Under the rubber cover of a three-jaw gripper, the centre pocket over the moving cam is open. A closure is wanted so that rubber pressed from above cannot reach the cam.

- Seat in the housing: 47.8 mm across and 1.9 mm deep, round a 30.5 mm pocket. The closure may not stand above the seat's rim.
- Cam: rises to 0.65 mm below the seat's floor. Towards each jaw its top ends at radius 10.25, and a ramp falls away outward from there, 35 degrees from upright.
- Fixing threads: M2.5, at radius 18.5, at -30, 90 and 210 degrees.
- Jaws: at -90, 30 and 150 degrees, 8 mm wide, inner ends at radius 11.5 when shut. They move 4 mm outward, beyond the seat. Each has a nose, as wide as the jaw, that reaches 3.4 mm further in, 1.4 mm below the seat's floor.
- Cover: its wall is 0.9 mm thick. Its folds hang 1.1 mm above the rim and may touch it if pressed.
- No working load; oil mist and occasional dust if the cover tears.
- 1,200 pieces a year.

A flat plate is enough, since it carries no working load and has only 1.9 mm of depth. It is laser cut from 304 stainless, which does not rust. A press tool would not pay at 1,200 a year.

The plate is 1.5 mm thick and lies 0.4 mm below the rim. A thickness of 1.9 mm would fill the seat's depth with nothing to spare, and laser cutting leaves the sheet as thick as it comes. Sheet is stocked in 1.5 and 2 mm, and 2 mm would stand 0.1 mm above the rim.

The disc is 47 mm across and drops into its seat with 0.4 mm to spare all round. Three notches, 9 mm wide, let the jaws through with 0.5 mm on each side. They run in to radius 11, 0.5 mm short of the shut jaws, and are open at the rim because the jaws travel past it. Their inner corners have a 0.5 mm radius, which keeps the 0.5 mm round the jaws' corners too; a 1 mm radius would leave 0.3 mm there. With the jaws open, each notch has a gap of 4.5 mm behind its jaw. Over the outer 3.4 mm of it, rubber pressed in meets the jaw's nose, 3.3 mm below the rim. The inner 1.1 mm lies over the cam's ramp, but is too narrow for the cover's 0.9 mm wall to fold into, and the ramp lies 3.6 mm below the rim at the notch's end, deeper than the nose. If the notches ended at radius 10.5, 1.6 mm would lie open over the ramp, which is only 2.9 mm below the rim there, and rubber could touch the cam.

The screws sit on the three lands between the notches. Countersinks 5.6 mm across take flat heads, so nothing stands up into the cover's folds. They are 1.3 mm deep and leave 0.2 mm of straight hole. The plate is tumbled after cutting, so that no edge can cut the rubber.

The model, in build123d:

```python
"""Top plate."""

import math
from build123d import *

JAW_ANGLES = (-90, 30, 150)
LAND_ANGLES = tuple(angle + 60 for angle in JAW_ANGLES)
PLATE_D, PLATE_T = 47, 1.5  # stock sheet, 0.4 below the seat's rim
NOTCH_W, NOTCH_R, NOTCH_CORNER = 9, 11, 0.5  # 0.5 clear of the shut jaws, and keeps rubber off the cam's ramps
PLATE_SCREW_R = 18.5
PLATE_HOLE_D = 3
PLATE_SINK_D = 5.6


def polar(radius, angle, z=0):
    return radius * math.cos(math.radians(angle)), radius * math.sin(math.radians(angle)), z


with BuildPart() as plate:
    with BuildSketch() as blank:
        Circle(PLATE_D / 2)
        with PolarLocations(NOTCH_R, 3, JAW_ANGLES[0]):
            Rectangle(PLATE_D, NOTCH_W, align=(Align.MIN, Align.CENTER), mode=Mode.SUBTRACT)
        fillet([corner for corner in blank.vertices() if abs(math.hypot(corner.X, corner.Y) - math.hypot(NOTCH_R, NOTCH_W / 2)) < 0.01], NOTCH_CORNER)
    extrude(amount=PLATE_T)
    with Locations(*[polar(PLATE_SCREW_R, angle, PLATE_T) for angle in LAND_ANGLES]):
        CounterSinkHole(PLATE_HOLE_D / 2, PLATE_SINK_D / 2, counter_sink_angle=90)

result = plate.part
```
